The hand's tilt drive runs through the forearm on a long hollow shaft: 3.8 N m at peak, 4,750 rpm, 300 a year. Positions in mm run backward from the wrist centre.

- Front end at 20.5, where a 16 × 5 bearing of the inner rod sits inside.
- Mitre gear, bore 20, 3 × 8 key centred at 30.5 and a set screw opposite; a shim ends at 35.5.
- Bearings 20 × 32 × 7, starting at 35.5 and 116; their inner rings are fixed to you.
- Rubber seal lip for a 20 shaft, within 108.5 to 115.5.
- Bearings 20 × 27 × 4, starting at 790.7 and 877.7, slid on from behind with a spacer between.
- Pulley with a 20 clamp hub, ending at 906.9.

Inside turns a solid 8 mm steel rod, on rubber sleeves 14.2 across that need a light squeeze. Outside is another turning tube with a 25 bore; the hub ahead of it, which turns with it, has a 24 bore from 188 to 234.

Speed decides this shaft, not torque. Between the inner bearings it spans 673 mm. I use drawn steel C45 tube, 22 × 14 mm. Simply supported and carrying the rod's weight, it whirls at about 6,300 rpm, against 4,750 in use. It clears the outer tube by 1.5 mm all round and the hub ahead of that by 1 mm, and the 14 mm bore squeezes the rubber sleeves by 0.2 mm.

Only the ends are turned, down to 20 mm. The front bearing seats are ground 0.006 mm over size to grip their rings. The rear seats are as much under size, so those bearings slide on against the 22 mm shoulder.

Under the seal the surface is hardened to 55 HRC and ground, since the lip runs there at full speed.

The front is counterbored for the rod's bearing, 5 mm deep. The keyway starts behind that counterbore, where 1.2 mm of wall remains under it. A ground flat opposite takes the set screw.

The part in CadQuery (millimetres):

```python
"""J5 shaft."""

import cadquery as cq

FOREARM_LENGTH = 655
GRIP = 0.006
TIGHT = 0.02
SLIP = 0.04
FLAT = 0.4  # how deep a shaft is ground off for a set screw
SHIM = 0.5
KEYWAYS = {2: (1.2, 1), 3: (1.8, 1.4), 5: (3, 2.3), 6: (3.5, 2.8)}  # DIN 6885, by the key's width: depth in the shaft, and in the hub

J5_BELT = 236.5
DRUM_BACK = 119
BIG_MITRE_BACK = 35
SMALL_MITRE_BACK = 20
SLEEVE_FROM = SMALL_MITRE_BACK + SHIM
TUBE_SEAT = 20
MITRE_KEY_WIDTH, MITRE_KEY_LENGTH = 3, 8
MITRE_KEY_AT = BIG_MITRE_BACK - 4.5
PULLEY_FACE = 10.3
PULLEY_RIM = 1.2
CLAMP_HUB = 9
PULLEY_HALF = PULLEY_FACE / 2 + PULLEY_RIM  # from the belt's middle to a pulley's side
END_GAP = 2.5
J4_END = FOREARM_LENGTH + J5_BELT - PULLEY_HALF - END_GAP
J5_END = FOREARM_LENGTH + J5_BELT + PULLEY_HALF + CLAMP_HUB
J5_TUBE = 22
SPACER_LENGTH = 83
J5_FRONT = (BIG_MITRE_BACK + SHIM, DRUM_BACK - 3)
J5_REAR_FROM = J4_END - SPACER_LENGTH - 9
EDGE = 0.2

# diameters
NOSE = TUBE_SEAT - TIGHT
SEAT = TUBE_SEAT + GRIP
RELIEF = TUBE_SEAT - SLIP
TAIL = TUBE_SEAT - GRIP
SLEEVE_BORE = 16 + TIGHT
BORE = 14

# (diameter, z) corners, with every sharp edge chamfered
outside = [
    (NOSE - 2 * EDGE, SLEEVE_FROM),
    (NOSE, SLEEVE_FROM + EDGE),
    (NOSE, J5_FRONT[0]),
    (SEAT, J5_FRONT[0] + EDGE),
    (SEAT, J5_FRONT[0] + 7 - EDGE),
    (RELIEF, J5_FRONT[0] + 7),
    (RELIEF, J5_FRONT[1]),
    (SEAT, J5_FRONT[1] + EDGE),
    (SEAT, J5_FRONT[1] + 7),
    (J5_TUBE - 2 * EDGE, J5_FRONT[1] + 7),
    (J5_TUBE, J5_FRONT[1] + 7 + EDGE),
    (J5_TUBE, J5_REAR_FROM - EDGE),
    (J5_TUBE - 2 * EDGE, J5_REAR_FROM),
    (TAIL, J5_REAR_FROM),
    (TAIL, J5_END - EDGE),
    (TAIL - 2 * EDGE, J5_END),
]
inside = [
    (SLEEVE_BORE + 2 * EDGE, SLEEVE_FROM),
    (SLEEVE_BORE, SLEEVE_FROM + EDGE),
    (SLEEVE_BORE, SLEEVE_FROM + 5),
    (BORE + 2 * EDGE, SLEEVE_FROM + 5),
    (BORE, SLEEVE_FROM + 5 + EDGE),
    (BORE, J5_END - EDGE),
    (BORE + 2 * EDGE, J5_END),
]

shaft = (
    cq.Workplane("XZ")
    .polyline([(d / 2, z) for d, z in outside + inside[::-1]])
    .close()
    .revolve(360, (0, 0), (0, 1))
)

# flat for the set screw
flat = cq.Workplane("XY", origin=(TUBE_SEAT / 2 - FLAT, 0, MITRE_KEY_AT)).box(
    1, TUBE_SEAT, 6, centered=(False, True, True)
)

# keyway, opposite the flat
deep = KEYWAYS[MITRE_KEY_WIDTH][0]
keyway = (
    cq.Workplane(cq.Plane(origin=(-TUBE_SEAT / 2, 0, MITRE_KEY_AT), xDir=(0, 0, -1), normal=(-1, 0, 0)))
    .slot2D(MITRE_KEY_LENGTH, MITRE_KEY_WIDTH - TIGHT)
    .extrude(-deep)
)

result = shaft.cut(flat).cut(keyway)
```
